A single hydraulic cylinder lifts a heavy brush deck through two chains. This part spreads the cylinder's pull to both.

- Datum: the cylinder rod's axis. The rod ends in an M16 stud 53 mm long, threaded over its last 30 mm, which passes through the part and takes a nut.
- Two M10 chain anchors, parallel to the rod, 218 mm to each side at the same height. They also pass through and take nuts.
- The part travels 54 mm, out of the cylinder's 80 mm stroke, between two frame rails whose inner faces are 235 mm from the axis. It must not touch them.
- Normal lifting pull is 5.7 kN. If the deck catches, the cylinder pulls 16.2 kN before its relief valve opens.
- Under a floor-washing vehicle; splash.
- Quantity: 40 a year.

This is a beam pulled at its middle and held at its ends, and the caught deck sizes it. Each chain then carries 8.1 kN at 218 mm, which gives 1,770 N·m at the centre, where the rod hole also weakens the bar.

Flat bar of 60 × 30, with the 30 mm along the pull, has (60 − 16.5) × 30² / 6 = 6,525 mm³ there. The stress is 271 MPa, so I choose S355; S235 would yield. A 25 mm bar would reach 390 MPa and yield even in S355. Normal lifting gives 94 MPa.

The 30 mm thickness still leaves 23 mm of rod thread for the nut.

The bar is 462 mm long, 4 mm short of each rail. It is sawn, drilled 16.5 mm in the middle and 11 mm at the ends, and painted. All three holes lie on one line, so the pull does not twist the bar.

CAD program (FreeCAD, mm):

```python
"""Crossbar."""

import FreeCAD as App
import Part
from FreeCAD import Vector

SIDES = (-1, 1)
PLATE = 10
RAIL = (50, 100, 5)
RAIL_Y = 260
RAIL_IN = RAIL_Y - RAIL[0] / 2
LINK_Y = RAIL_IN - PLATE - 7
CROSSBAR = (30, 60)

width, height = CROSSBAR
length = 2 * RAIL_IN - 8
X = Vector(1, 0, 0)

bar = Part.makeBox(width, length, height, Vector(-width / 2, -length / 2, -height / 2))
holes = [Part.makeCylinder(16.5 / 2, width + 2, Vector(-width / 2 - 1, 0, 0), X)]
for s in SIDES:
    holes.append(Part.makeCylinder(11 / 2, width + 2, Vector(-width / 2 - 1, s * LINK_Y, 0), X))

result = bar.cut(holes)
Part.show(result)
```
